Please design the driven wheel of the first belt stage in a robot's wrist drive. The motor's pulley has 20 teeth and the stage must reduce 3.2:1. The belt is 3GT, 9 mm wide. It goes in first, slack on the motor's pulley, and the wheel is lowered into its loop together with the shaft.

The wheel sits at the lower end of a steel shaft, on a knurled seat of Ø8.025 that it is pushed onto from below. It stops against a thin flange there and turns with the shaft. The seat reaches 11 mm below that stop, and its lowest 1 mm is tapered. A casting floor lies 13.5 mm below the stop. A Ø9 boss on the floor, 19 mm from the shaft's axis, rises to 12 mm below the stop.

Peak torque on the shaft is 2.25 N·m, at up to 1,540 rpm. It runs dry, indoors, under a cover. We build 4,000 a year.

20 teeth times 3.2 makes 64. Sawing and turning 3GT pulley bar in 6061-T6 gives the teeth without a cutter for them, so only the bore and the edges remain.

The face is 11 mm, which leaves 1 mm each side of the 9 mm belt, 2.5 mm above the casting floor and 1 mm above its boss. At peak the belt pulls 2.25 / 0.0306 = 74 N.

The plain Ø8 bore is pressed over the knurl, 0.025 mm larger. Torque puts 2.25 / 0.004 = 563 N on the seat. The seat's taper and the bore's lead-in leave 9.5 mm of grip. Over π × 8 × 9.5 = 239 mm² that is 2.4 MPa, so there is no need for a key or set screw. A 0.5 mm lead-in at the upper end starts the press straight.

The lower edge of the teeth has a 0.7 mm chamfer, because the belt arrives from that side. The disc stays solid.

The model, in build123d:

```python
"""Idler wheel. z = 0 is its lower face; the upper one, at z = 11, meets the stop on the shaft."""

import math
from functools import cache
from build123d import *

CENTRE = (0, 0)
LEAD_IN = 0.5


def polar(radius, angles, about=CENTRE):
    return [(about[0] + radius * math.cos(math.radians(a)), about[1] + radius * math.sin(math.radians(a))) for a in angles]


def spaced(count, first=0):
    return [first + k * 360 / count for k in range(count)]


BELT_PITCH = 3
PITCH_LINE = 0.38
GROOVE_DEEP, GROOVE_R, TOOTH_EDGE = 1.14, 0.88, 0.25
FIRST_TEETH = (20, 64)
NARROW_FACE = 11
TOOTH_LEAD = 0.7


def tip_radius(teeth):
    return teeth * BELT_PITCH / math.tau - PITCH_LINE


PINION_SEAT = 8


def rod(d, z0, z1, at=(CENTRE,), mode=Mode.ADD):
    with Locations(*[(x, y, (z0 + z1) / 2) for x, y in at]):
        Cylinder(d / 2, abs(z1 - z0), mode=mode)


def bore(d, z0, z1, at=(CENTRE,)):
    rod(d, z0, z1, at, Mode.SUBTRACT)


def turned(points, at=(CENTRE,), mode=Mode.ADD, on=Plane.XY):
    """Revolves a half section (radius, height) about each point."""
    with BuildPart() as blank:
        with BuildSketch(Plane.XZ):
            with BuildLine():
                Polyline(*points, close=True)
            make_face()
        revolve(axis=Axis.Z)
    with Locations(*[on * Pos(x, y) for x, y in at]):
        add(blank.part, mode=mode)


def mouth(d, z, way, at=(CENTRE,), size=LEAD_IN):
    """The lead-in of a bore that opens upward (way 1) or downward (-1) at z."""
    turned([(0, z), (d / 2 + size, z), (d / 2, z - way * size), (0, z - way * size)], at, Mode.SUBTRACT)


@cache
def pulley_bar(teeth):
    """The section of 3GT pulley bar: round grooves, and lands with rounded edges."""
    tip = tip_radius(teeth)
    groove, edge, apart = tip - GROOVE_DEEP + GROOVE_R, tip - TOOTH_EDGE, GROOVE_R + TOOTH_EDGE
    half = math.degrees(math.acos((groove ** 2 + edge ** 2 - apart ** 2) / (2 * groove * edge)))
    with BuildSketch() as section:
        with BuildLine():
            for angle in spaced(teeth, 180 / teeth):
                middle, bottom = (Vector(*polar(r, [angle])) for r in (groove, tip - GROOVE_DEEP))
                flanks = [middle + (Vector(corner) - middle) * (GROOVE_R / apart) for corner in polar(edge, (angle - half, angle + half))]
                before, after, following = polar(tip, (angle - half, angle + half, angle - half + 360 / teeth))
                RadiusArc(before, flanks[0], -TOOTH_EDGE)
                ThreePointArc(flanks[0], bottom, flanks[1])
                RadiusArc(flanks[1], after, -TOOTH_EDGE)
                RadiusArc(after, following, -tip)
        make_face()
    return section.sketch


def tooth_lead(teeth, z, way):
    """The chamfer on which a belt slips onto the end of a pulley that looks up (way 1) or down (-1) at z: its start on the face, and its end beyond the tips."""
    tip = tip_radius(teeth)
    return [(tip - TOOTH_LEAD, z), (tip + TOOTH_LEAD, z - way * 2 * TOOTH_LEAD)]


def toothed(teeth, face, lead=None):
    """A length of pulley bar from z = 0, with the chamfer at its upper or lower end."""
    extrude(pulley_bar(teeth), face, dir=(0, 0, 1))
    if lead:
        start, end = tooth_lead(teeth, face * (lead > 0), lead)
        turned([start, end, (end[0], start[1])], mode=Mode.SUBTRACT)


teeth = FIRST_TEETH[1]
face = NARROW_FACE
lead = -1

with BuildPart() as wheel:
    toothed(teeth, face, lead)
    bore(PINION_SEAT, 0, face)
    mouth(PINION_SEAT, face, 1)

result = wheel.part
```
